Design the body of a welding robot's hand, which swings ±110° between two cheeks 86 apart and holds the last reducer. All sizes are from the wrist centre, and left and right are as seen from the front. To the left, 32 out, is the output of the bend reducer: 54 across, six M5 on a 30 circle, with screws that can only come from inside. The reducer's fixed nose, 70 across, ends 36 out. To the right, 46 out, a shaft sleeve 60 across bears, with a 42 nose, 14 long, and six M3 on 51; the right cheek has a bore of 72. In front, at 58, sits the twist reducer: a 66 square flange, a body 54 across and 25 deep, four M4 on 72. Two small mitre gears, 27 across, mesh at the centre and need grease. Behind, the fork leaves 41.5 mm at mid-height, and leans away by 22° above and below. Gauge pins of 6 set the zeros: one comes through the right cheek, 50 in front, and a gauge with two pins 68 apart spans underneath to the tool flange, whose hole is 92 in front. Torques peak at 80 N m in bend and 45 N m in twist. Quantity: 25 a year, at the arm's end, where mass costs most.

The cross bore and the front bore must meet squarely at one point, or the mitre gears run badly. I mill the body from a 6061 block and bore it from three sides, with no casting skin to find first.

Its back is a half round of 36 radius, which passes the fork by 5.5 mm at mid-height; the front is square and 72 wide, and at ±110° its flat sides clear the fork by 3 mm. The main body is 75 across. On the right a round boss of 60 adds 5 mm and reaches into the cheek's bore, where it carries the sleeve. Over the boss the body is 80 across, so it still enters between the cheeks, and is then moved 6 mm over to the right.

From the right, a bore of 42 goes 68 deep. It takes the sleeve's nose, gives the gears room, and lets a driver reach the six M5. A 12 mm wall is left, with a 2 mm recess that centres the reducer's output. The front bore steps from 54 to 32. Two plugged ports serve the grease, and two reamed holes take gauge pins for the zeros.

The model, in build123d:

```python
"""Bend housing. The origin is the wrist centre; +Z is the front, +X the top and +Y the left, as seen from the front."""

import math
from typing import NamedTuple
from build123d import *

LEAD = 0.8  # lead-in of a bored seat
PITCH = {3: 0.5, 4: 0.7, 5: 0.8, 6: 1, 8: 1.25, 10: 1.5, 12: 1.75}
CLEAR = {3: 3.4, 4: 4.5, 5: 5.5, 6: 6.6, 8: 9, 10: 11, 12: 13.5}
SINK = {3: (6, 3.5), 4: (8, 4.5), 5: (10, 6), 6: (11, 7), 8: (15, 9), 10: (18, 11), 12: (20, 13)}  # counterbores for ISO 4762
WRIST_ZERO_PIN = 6
PLUG_D = 6
PLUG_THREAD_L = 10


class StrainWave(NamedTuple):
    od: float
    flange: float
    pcd: float
    count: int
    bolt: int
    body: float
    back: float
    nose: float
    nose_l: float
    out_d: float
    out_h: float
    out_pcd: float
    out_count: int
    out_bolt: int
    ratio: int


BEND_REDUCER = StrainWave(90, 5, 80, 6, 4, 40, 6, 70, 30, 54, 34, 30, 6, 5, 80)
TWIST_REDUCER = StrainWave(66, 8, 72, 4, 4, 54, 25, 56, 20, 46, 24, 22, 6, 4, 50)
FORK_Y = 66
CARTRIDGE_Y = 46
CARTRIDGE_NOSE = 42
CARTRIDGE_PCD = 51
BEND_ZERO_R = 50
TWIST_ZERO_Z = (24, -18)
BEND_R, BEND_FRONT, BEND_SIDE, BEND_WALL = 36, 58, 34, 12
TRUNNION_SIDE, TRUNNION_BOSS = 41, 60  # on the right a boss reaches into the cheek's bore and carries the shaft sleeve, here called the cartridge
WAYS = {"+X": (1, 0, 0), "-X": (-1, 0, 0), "+Y": (0, 1, 0), "-Y": (0, -1, 0), "+Z": (0, 0, 1), "-Z": (0, 0, -1)}


def facing(way, at=(0, 0, 0), turn=0):
    """The place of a round piece whose own z points that way."""
    return Location(Plane(at, x_dir=(0, 1, 0) if "X" in way else (1, 0, 0), z_dir=WAYS[way])) * Rot(0, 0, turn)


FLOOR = Location()


def sin(degrees):
    return math.sin(math.radians(degrees))


def cos(degrees):
    return math.cos(math.radians(degrees))


def tan(degrees):
    return math.tan(math.radians(degrees))


def polar(r, angle, at=(0, 0)):
    return at[0] + r * cos(angle), at[1] + r * sin(angle)


def ring(pcd, count, start=None, at=(0, 0)):
    """A bolt circle; it starts half a pitch off the first axis unless a start is given."""
    return [polar(pcd / 2, (180 / count if start is None else start) + 360 * k / count, at) for k in range(count)]


def side(y):
    """The sketch plane at that y, with x to the right and z up."""
    return Plane.XZ.offset(-y)


class Holes(NamedTuple):
    """Like holes in the face that looks that way and lies at that level; spots are the other two coordinates."""
    way: str
    level: float
    spots: list
    d: float
    depth: float
    kind: str = "drilled"  # or tapped, reamed, bored (flat floor, with a lead-in)
    through: bool = False
    sink: tuple = (0, 0)
    onward: float = 0  # the tapping drill runs on by so much

    def points(self, down=0):
        k = "XYZ".index(self.way[1])
        return [Vector(*spot[:k], self.level, *spot[k:]) - Vector(WAYS[self.way]) * down for spot in self.spots]

    def drilled_depth(self):
        return self.depth + (0 if self.through else 3 * PITCH[self.d] if self.kind == "tapped" else 0.6) + self.onward

    def pilot(self):
        return round(self.d - (PITCH[self.d] - 0.01 if self.kind == "tapped" else (0.2 if self.d < 13 else 0.5) if self.kind == "reamed" else 0), 1)


def clearance(way, level, spots, size, depth, sunk=False):
    return Holes(way, level, spots, CLEAR[size], depth, "drilled", True, SINK[size] if sunk else (0, 0))


def tapped(way, level, spots, size, depth, through=False):
    return Holes(way, level, spots, size, depth, "tapped", through)


def bored(way, level, at, d, depth):
    return Holes(way, level, [at], d, depth, "bored")


def reamed(way, level, spots, d, depth, through=False):
    return Holes(way, level, spots, d, depth, "reamed", through)


def grease_port(way, level, spots, wall):
    return tapped(way, level, spots, PLUG_D, PLUG_THREAD_L)._replace(onward=wall - PLUG_THREAD_L)


def drill(*patterns, at=FLOOR):
    """Cuts hole patterns into the part that is being built."""
    cutters = []
    for h in patterns:
        r = h.d / 2
        if h.kind == "bored":
            half = [(r + LEAD, 0), (r, -LEAD), (r, -h.depth), (0, -h.depth)]
        else:
            half = [(h.sink[0] / 2, 0), (h.sink[0] / 2, -h.sink[1]), (r, -h.sink[1])] if h.sink[0] else [(r, 0)]
            core, deep = h.pilot() / 2, h.drilled_depth()
            half += [(r, -h.depth), (0, -h.depth)] if h.through else [(r, -h.depth), (core, -h.depth), (core, -deep), (0, -deep - core * tan(31))]
        with BuildSketch(Plane.XZ) as section:
            Polygon((0, 0), *dict.fromkeys(half), align=None)
        cutter = revolve(section.sketch, Axis.Z, mode=Mode.PRIVATE).solid()
        cutters += [cutter.moved(at * facing(h.way, p)) for p in h.points()]
    add(cutters, mode=Mode.SUBTRACT)


CENTRE = (0, 0)
BEND_OUTPUT_SEAT = bored("+Y", BEND_SIDE, CENTRE, BEND_REDUCER.out_d, BEND_SIDE - FORK_Y + BEND_REDUCER.out_h)
BEND_MITRE_BORE = bored("-Y", -CARTRIDGE_Y, CENTRE, CARTRIDGE_NOSE, CARTRIDGE_Y + BEND_SIDE - BEND_WALL)
BEND_OUTPUT_HOLES = clearance("-Y", BEND_SIDE - BEND_WALL, ring(BEND_REDUCER.out_pcd, BEND_REDUCER.out_count), 5, BEND_WALL)
TRUNNION_THREADS = tapped("-Y", -CARTRIDGE_Y, ring(CARTRIDGE_PCD, 6, 0), 3, 10)
TWIST_REDUCER_SEAT = bored("+Z", BEND_FRONT, CENTRE, TWIST_REDUCER.body, TWIST_REDUCER.back + 0.5)
TWIST_MITRE_BORE = bored("+Z", BEND_FRONT - TWIST_REDUCER_SEAT.depth, CENTRE, 32, BEND_FRONT - TWIST_REDUCER_SEAT.depth - 8)
TWIST_REDUCER_THREADS = tapped("+Z", BEND_FRONT, ring(TWIST_REDUCER.pcd, TWIST_REDUCER.count), 4, 10)
BEND_ZERO_HOLE = reamed("-Y", -TRUNNION_SIDE, [(0, BEND_ZERO_R)], WRIST_ZERO_PIN, 8)
TWIST_ZERO_HOLE = reamed("-X", -BEND_R, [(0, TWIST_ZERO_Z[0])], WRIST_ZERO_PIN, 8)  # a two-pin gauge spans from here to the tool flange
BEND_PORTS = [grease_port(way, hand * BEND_R, [(0, 6)], BEND_R - CARTRIDGE_NOSE / 2) for way, hand in (("+X", 1), ("-X", -1))]


def bend_outline():
    with BuildSketch(side(BEND_SIDE)) as outline:
        Circle(BEND_R)
        Rectangle(2 * BEND_R, BEND_FRONT, align=(Align.CENTER, Align.MIN))
    return outline.sketch


with BuildPart() as housing:
    extrude(bend_outline(), BEND_SIDE + TRUNNION_SIDE)
    with BuildSketch(side(-TRUNNION_SIDE)):
        Circle(TRUNNION_BOSS / 2)
    extrude(amount=CARTRIDGE_Y - TRUNNION_SIDE)
    drill(BEND_OUTPUT_SEAT, BEND_MITRE_BORE, BEND_OUTPUT_HOLES, TRUNNION_THREADS, TWIST_REDUCER_SEAT, TWIST_MITRE_BORE, TWIST_REDUCER_THREADS)
    drill(BEND_ZERO_HOLE, TWIST_ZERO_HOLE, *BEND_PORTS)

result = housing.part
```
